- The rear plate of a robot's base, where power, signals and air come in. It comes off with everything attached.
- Datum: the centre of the base's opening, 220 × 84 mm, seen from outside. The flat face round it is 320 mm wide and reaches 69 mm above and below. Six M5 tapped holes lie at 0 and ±122 mm across, ±52 mm up.
- Two connector housings, 43 × 83 mm, with locking levers 49 mm wide; each needs a 35 × 52 mm cut-out and four M3 screws on 32 × 70 mm.
- An air union with an M12 thread, and an M5 earth stud that earths the connectors' housings through the plate.
- Inside, a battery board of 64 × 72 mm on four M3 standoffs, 56 × 64 mm apart.
- Load: hands pulling stiff plugs.
- 300 a year.

Everything must fit side by side within the 220 mm opening, so the order across the plate comes first. The connectors sit at −72 and −18 mm; their levers then clear each other by 5 mm. The union and the earth stud share the next strip, one above the other, and the board is centred at +72 mm.

The plate is 264 × 122 mm, which covers the opening and takes the six edge screws. I use 3.04 mm DC01. It resists the pull on the plugs, and it is thick enough to tap: the connectors' M3 screws get six threads and need no nuts that could fall into the base. The earth stud's M5 hole is tapped too. The board's standoffs and the union have plain holes.

Laser cutting makes all the openings in one go. The finish is zinc, not paint, because the plate itself is the earth path from the connectors' housings to the stud.

The part in build123d (millimetres):

```python
"""Connector panel."""

import math
from build123d import *

PITCH = {3: 0.5, 4: 0.7, 5: 0.8, 6: 1, 8: 1.25, 10: 1.5, 12: 1.75, 14: 2, 16: 2, 25: 1.5}
CLEAR = {3: 3.4, 4: 4.5, 5: 5.5, 6: 6.6, 8: 9, 10: 11, 12: 13.5, 14: 15.5}
THICK_SHEET = 3.04


def grid_of(wide, high, at=(0, 0)):
    return [(at[0] + i * wide / 2, at[1] + j * high / 2) for i, j in ((-1, -1), (1, -1), (1, 1), (-1, 1))]


PANEL = (264, 122)
PANEL_SCREWS = [(y, z) for y in (-122, 0, 122) for z in (-52, 52)]
CONNECTOR_CUT = (35, 52)
CONNECTOR_HOLES = (32, 70)
CONNECTORS_AT = [(-72, 0), (-18, 0)]
EARTH_AT = (24, -22)
UNION_HOLE = 12.5
AIR_IN = (22, 18)
BOARD_HOLES = (56, 64)
BOARD_AT = (72, 0)


def outline(points, inset=0.0):
    """A face of lines and arcs, counter-clockwise: (x, y, r) is a corner rounded by r, (x, y, r, "hub") a circle that the outline wraps."""
    centres = [Vector(p[0], p[1]) for p in points]
    hubs = [(p[2] if len(p) > 3 else 0) for p in points]
    count, ways, edges = len(points), [], []
    for i in range(count):
        span = centres[(i + 1) % count] - centres[i]
        ways.append(span.normalized().rotate(Axis.Z, -math.degrees(math.asin((hubs[(i + 1) % count] - hubs[i]) / span.length))))
    arcs = []
    for i, p in enumerate(points):
        before, after = (Vector(w.Y, -w.X) for w in (ways[i - 1], ways[i]))
        turn = math.degrees(math.atan2(ways[i - 1].cross(ways[i]).Z, ways[i - 1].dot(ways[i])))
        turn = turn % 360 if hubs[i] else turn
        radius = math.copysign(p[2], turn)
        middle = before.rotate(Axis.Z, turn / 2)
        if not hubs[i] and radius * (radius - inset) <= 0:
            centre = centres[i] - middle * ((inset + radius) / math.cos(math.radians(turn / 2)))
        else:
            centre, radius = centres[i] - middle * (0 if hubs[i] else radius / math.cos(math.radians(turn / 2))), radius - inset
        arcs.append([centre + way * radius for way in (before, middle, after)])
    for arc, following, way in zip(arcs, arcs[1:] + arcs[:1], ways):
        assert (following[0] - arc[2]).dot(way) > 0, f"two roundings overlap at {arc[2]}"
        if (arc[0] - arc[2]).length > 1e-6:
            edges.append(Edge.make_three_point_arc(*arc))
        edges.append(Edge.make_line(arc[2], following[0]))
    return Face(Wire(edges))


def oblong(x0, x1, y0, y1, radius):
    return outline([(x0, y0, radius), (x1, y0, radius), (x1, y1, radius), (x0, y1, radius)])


def disc(diameter, at=(0, 0)):
    return Face(Wire.make_circle(diameter / 2, Plane((*at, 0))))


def chamfered(points):
    """A polygon's corners; (a, b, c) is broken by a chamfer of c."""
    out = []
    for before, p, after in zip(points[-1:] + points[:-1], points, points[1:] + points[:1]):
        for q in (before, after) if len(p) > 2 else (p,):
            step = p[2] / math.dist(p[:2], q[:2]) if len(p) > 2 else 0
            out.append((p[0] + (q[0] - p[0]) * step, p[1] + (q[1] - p[1]) * step))
    return out


def half_section(points):
    """The half section (radius, height) of a round piece."""
    return Face(Wire.make_polygon([(r, 0, z) for r, z in chamfered(points)]))


def round_body(points, at=(0, 0), on=Plane.XY):
    return Solid.revolve(half_section(points), 360, Axis.Z).moved(on.location * Pos(*at))


def sink(on, points, profile, mode=Mode.SUBTRACT):
    """Cuts a round hole at each point of a plane; the profile is (diameter, depth) from the mouth down."""
    section = [(0, -profile[0][1]), *((d / 2, -z) for d, z in profile)] + ([(0, -profile[-1][1])] if profile[-1][0] else [])
    add([round_body(section, p, on) for p in points], mode=mode)


def point_of(diameter):
    return diameter / 2 / math.tan(math.radians(70))


def core_drill(thread):
    return round(thread - PITCH[thread] + 0.01, 1)


def tapped(on, points, thread, deep, through=False):
    core, floor = core_drill(thread), deep + 2 * PITCH[thread]
    sink(on, points, [(thread, 0), (thread, deep)] + ([] if through else [(core, deep), (core, floor), (0, floor + point_of(core))]))


def above(z, on=Plane.XY):
    return on.offset(z)


def blank(face, *holes):
    """A flat outline with holes: (diameter, points), or faces."""
    with BuildSketch() as flat:
        add(face)
        for hole in holes:
            add([disc(hole[0], p) for p in hole[1]] if isinstance(hole, tuple) else hole, mode=Mode.SUBTRACT)
    return flat.sketch.face()


CONNECTOR_SCREWS = [p for at in CONNECTORS_AT for p in grid_of(*CONNECTOR_HOLES, at)]
BOARD_SCREWS = grid_of(*BOARD_HOLES, BOARD_AT)


def panel_flat():
    cuts = [oblong(x - CONNECTOR_CUT[0] / 2, x + CONNECTOR_CUT[0] / 2, y - CONNECTOR_CUT[1] / 2, y + CONNECTOR_CUT[1] / 2, 2) for x, y in CONNECTORS_AT]
    return blank(oblong(-PANEL[0] / 2, PANEL[0] / 2, -PANEL[1] / 2, PANEL[1] / 2, 5), (CLEAR[5], PANEL_SCREWS), (CLEAR[3], BOARD_SCREWS), (UNION_HOLE, [AIR_IN]), cuts)


with BuildPart() as panel:
    extrude(panel_flat(), amount=THICK_SHEET, dir=(0, 0, 1))
    tapped(above(THICK_SHEET), CONNECTOR_SCREWS, 3, THICK_SHEET, through=True)
    tapped(above(THICK_SHEET), [EARTH_AT], 5, THICK_SHEET, through=True)

result = panel.part
```
